Power runs down through the five tiers of our heater controller on five upright conductors: three phases, neutral and earth. Each conductor is divided at every tier, so that a technician can take out one tier's circuit board alone, working from the rear. This part bridges one conductor from a tier to the next.

It lands on board terminals with an 11 mm square face and an M5 thread, one directly above the other at 155 mm. Stacked sheet-metal boxes may put that distance out by 1 mm. The next length of the conductor laps onto the same screw, under an 11 mm spring washer. Neighbouring conductors stand at 50.8 mm centres, with 400 V between phases.

Any tier may draw all of a phase, so count on 50 A continuously, in cooling air that enters at 45 °C. There are 20 in a machine, 4,000 a year.

Fifty amperes continuously, in warm air and through lapped screw joints, calls for copper with flat faces. Stock bar of 15 x 3 mm needs only sawing and drilling in a jig, then tinning for the joints and an epoxy coat for insulation.

The narrowest section is beside a hole: (15 - 6.2) x 3 = 26.4 mm2, or 1.9 A/mm2 at 50 A. Over 155 mm the full section loses 0.0175 x 0.155 / 45 x 50² = 0.15 W, so the bar itself hardly warms.

The holes are 6.2 mm for M5 screws. Each gives 0.6 mm either way, together 1.2 mm, which covers the 1 mm by which the terminals may be out.

The bar runs 10 mm past each hole, to a length of 175 mm, and so covers the whole terminal face and the washer. It stays straight: links lie in turn against the terminals and on top of their neighbours, and no offset has to be bent. Between conductors 35.8 mm of air remains.

The model, in CadQuery:

```python
"""Bus link. One tier's length of a busbar; its wide holes take up the stack's tolerance. Origin: its lower hole."""

import cadquery as cq

TIER_H = 155
BAR_W = 15
BAR_T = 3
BAR_END = 10
BAR_HOLE = 6.2

result = (
    cq.Workplane("XY", origin=(0, BAR_T / 2, -BAR_END))
    .box(BAR_W, BAR_T, TIER_H + 2 * BAR_END, centered=(True, True, False))
    .cut(
        cq.Workplane("XZ")
        .pushPoints([(0, 0), (0, TIER_H)])
        .circle(BAR_HOLE / 2)
        .extrude(2 * BAR_T, both=True)
    )
)
```
